- The rear wall of a drone's battery box. It closes the box and lets warm air out from two packs, each 120 mm high.
- Datum: middle of the wall, at the top of the box's floor.
- It stands between side walls 153 mm apart, under a body plate 136.5 mm above the floor. The plate has one slot of 9.2 x 1.7 mm in the middle.
- Blocks with M3 threads lie against its inside at x = ±34, heights 3.5 and 133. They are 16 mm wide and 7 mm high.
- Two foam strips, 130 mm long and 20 mm high, are glued to it at heights 36 and 100. The packs (7.5 kg together) lean on them.
- Outdoor use; 300 a year.

Cooling decides this wall, so I open everything that the foam, the blocks and the packs' push do not need. Between the strips there is a row of windows 40 mm high. Below and above them lie two rows of slots 12 mm high. Two inner uprights, 16 mm wide, divide each row into openings 26, 52 and 26 mm long. They take about a quarter of the open area, and 63 cm² is left. Each opening stays 2 mm clear of the foam and at least 5 mm clear of the blocks.

What remains is a frame with 8.5 mm uprights at the ends, the inner uprights at x = ±34 and two bars behind the strips. The packs' push goes into those bars and through the inner uprights to the four screws. With the drone's nose straight up the packs push with 74 N. End uprights alone, held only through the screwed edges below and above, would be bent to about 190 MPa, and phenolic laminate breaks near 100 MPa. The inner uprights run straight from block to block. Even if they take the whole push, 600 N mm on a section of 6 mm³ each makes 100 MPa. That is still too much for laminate, so the wall is aluminium 6061-T6, which yields near 240 MPa. It then bows out by less than 4 mm. It weighs 59 g, some 33 g more than a laminate wall with end uprights alone.

The sheet is 1.5 mm aluminium 6061-T6, routed to 153 x 136.5 mm and anodised black for outdoor use. One 8 mm tab in the middle of the top edge sets it in the body plate, with round reliefs at its foot for the cutter. Four M3 screws hold it to the blocks.

CAD program (FreeCAD, mm):

```python
"""Box back."""

import FreeCAD as App
import Part
from FreeCAD import Vector

PANEL = 1.5
M3_CLEAR = 3.2
TAB_W, TAB_H, TAB_LEAD, TAB_RELIEF = 8, 1.9, 0.8, 1.1  # tabs, their cut corners, and the cutter's relief beside each
VENT_R = 8
BOX_W = 156
BOX_H = 138
BOX_WALL_H, BOX_INSIDE = BOX_H - PANEL, BOX_W / 2 - PANEL
BLOCK_H = 7
BACK_BLOCK_X = 34
BACK_VENT_L, BACK_VENT_W, BACK_VENT_Z = 136, 40, 68  # it cools the packs
BACK_SLOT_W, BACK_SLOTS_Z = 12, (18, 118)
UPRIGHT_W = 16  # the inner uprights carry the packs' push from block to block; in aluminium 6061-T6, as laminate would break
END_VENT_L = BACK_VENT_L / 2 - BACK_BLOCK_X - UPRIGHT_W / 2
BACK_OPENINGS = [(0, 2 * BACK_BLOCK_X - UPRIGHT_W), *[(side * (BACK_VENT_L - END_VENT_L) / 2, END_VENT_L) for side in (1, -1)]]  # x and length, in each row
UP = Vector(0, 0, 1)
BLOCK_ROWS = (BLOCK_H / 2, BOX_WALL_H - BLOCK_H / 2)


def tabbed(x0, x1, height, top_tabs):
    """A panel standing on y = 0, with tabs and the cutter's reliefs beside them."""
    tab = [(TAB_W / 2, TAB_H - TAB_LEAD), (TAB_W / 2 - TAB_LEAD, TAB_H), (TAB_LEAD - TAB_W / 2, TAB_H), (-TAB_W / 2, TAB_H - TAB_LEAD)]
    near, mid, far = TAB_W / 2, TAB_W / 2 + TAB_RELIEF, TAB_W / 2 + 2 * TAB_RELIEF
    edges = []
    start = Vector(x1, height, 0)
    for x in sorted(top_tabs, reverse=True):
        edges.append(Part.LineSegment(start, Vector(x + far, height, 0)).toShape())
        edges.append(Part.Arc(Vector(x + far, height, 0), Vector(x + mid, height - TAB_RELIEF, 0), Vector(x + near, height, 0)).toShape())
        points = [(near, 0), *tab, (-near, 0)]
        edges += Part.makePolygon([Vector(x + dx, height + dy, 0) for dx, dy in points]).Edges
        edges.append(Part.Arc(Vector(x - near, height, 0), Vector(x - mid, height - TAB_RELIEF, 0), Vector(x - far, height, 0)).toShape())
        start = Vector(x - far, height, 0)
    edges += Part.makePolygon([start, Vector(x0, height, 0), Vector(x0, 0, 0), Vector(x1, 0, 0), Vector(x1, height, 0)]).Edges
    return Part.Face(Part.Wire(edges))


def vent(x, y, length, width, radius):
    """A rounded rectangular cutter, centred on x, y."""
    box = Part.makeBox(length, width, PANEL, Vector(x - length / 2, y - width / 2, 0))
    return box.makeFillet(radius, [e for e in box.Edges if e.BoundBox.ZLength > PANEL / 2])


def slot(x, y, length, width):
    """A round-ended cutter, centred on x, y."""
    r = width / 2
    c = length / 2 - r
    a, b = Vector(x - c, y - r, 0), Vector(x + c, y - r, 0)
    d, e = Vector(x + c, y + r, 0), Vector(x - c, y + r, 0)
    wire = Part.Wire([
        Part.LineSegment(a, b).toShape(),
        Part.Arc(b, Vector(x + length / 2, y, 0), d).toShape(),
        Part.LineSegment(d, e).toShape(),
        Part.Arc(e, Vector(x - length / 2, y, 0), a).toShape(),
    ])
    return Part.Face(wire).extrude(UP * PANEL)


back = tabbed(-BOX_INSIDE, BOX_INSIDE, BOX_WALL_H, (0,)).extrude(UP * PANEL)
cutters = []
for x, length in BACK_OPENINGS:
    cutters.append(vent(x, BACK_VENT_Z, length, BACK_VENT_W, VENT_R))
    cutters += [slot(x, z, length, BACK_SLOT_W) for z in BACK_SLOTS_Z]
cutters += [Part.makeCylinder(M3_CLEAR / 2, PANEL, Vector(side * BACK_BLOCK_X, z, 0)) for side in (1, -1) for z in BLOCK_ROWS]

result = back.cut(cutters)
Part.show(result)
```
